Please draw the cover for a small terminal box on a machine frame. It keeps dust and the odd splash off a 24 V board, and gets taken off to change a fuse.

The box's front is a flat steel rim, 170 x 100 mm outside and 10 mm wide all round. A rubber gasket of the same outline lies on it, 2 mm thick, to be squeezed to 1.6 mm. From the rim's centre, M4 threads lie at 78 mm to either side and 43 mm up and down. Nothing inside stands higher than the rim.

The box is powder-coated steel and the cover should match it. People brush past, so no sharp edges. 25 a year.

With nothing standing above the rim, a flat plate is enough and no folds are needed. It takes the gasket's outline, 170 x 100 mm, so that no edge overhangs to catch a sleeve. Four 4.5 mm holes sit over the rim's threads. The corners have only a 1 mm radius, and tumbling rounds the edges before coating.

I choose 2 mm DC01 sheet, laser cut. It takes the same powder coat as the box.

The weak spot is the long side, where the screws are 156 mm apart and the gasket pushes back between them. Solid rubber, even a soft grade, takes about 0.3 MPa to squeeze from 2 to 1.6 mm. On two strips 10 mm wide that is 6 N per mm of length, enough to bow a 2 mm sheet 100 mm wide by 3.3 mm, so the seal would open in the middle. The gasket therefore has to be soft closed-cell sponge rubber that takes this squeeze at 0.03 MPa or less. The bow is then 0.33 mm at most, within the 0.4 mm of squeeze. The first box gets a splash test with attention to that spot. If it leaks, a middle screw on each long side would cure it, at the cost of two more threads in the rim.

The part in CadQuery (millimetres):

```python
"""Box lid."""

import cadquery as cq

BOX_W = 170
BOX_H = 100
BOX_T = 2
CLEAR = {3: 3.4, 4: 4.5, 5: 5.5, 6: 6.6, 8: 9, 10: 11, 12: 13.5}

result = (
    cq.Workplane("XY")
    .rect(BOX_W, BOX_H)
    .extrude(BOX_T)
    .edges("|Z")
    .fillet(1)
    .faces(">Z")
    .workplane(origin=(0, 0, BOX_T))
    .rarray(BOX_W - 14, BOX_H - 14, 2, 2)
    .hole(CLEAR[4])
)
```
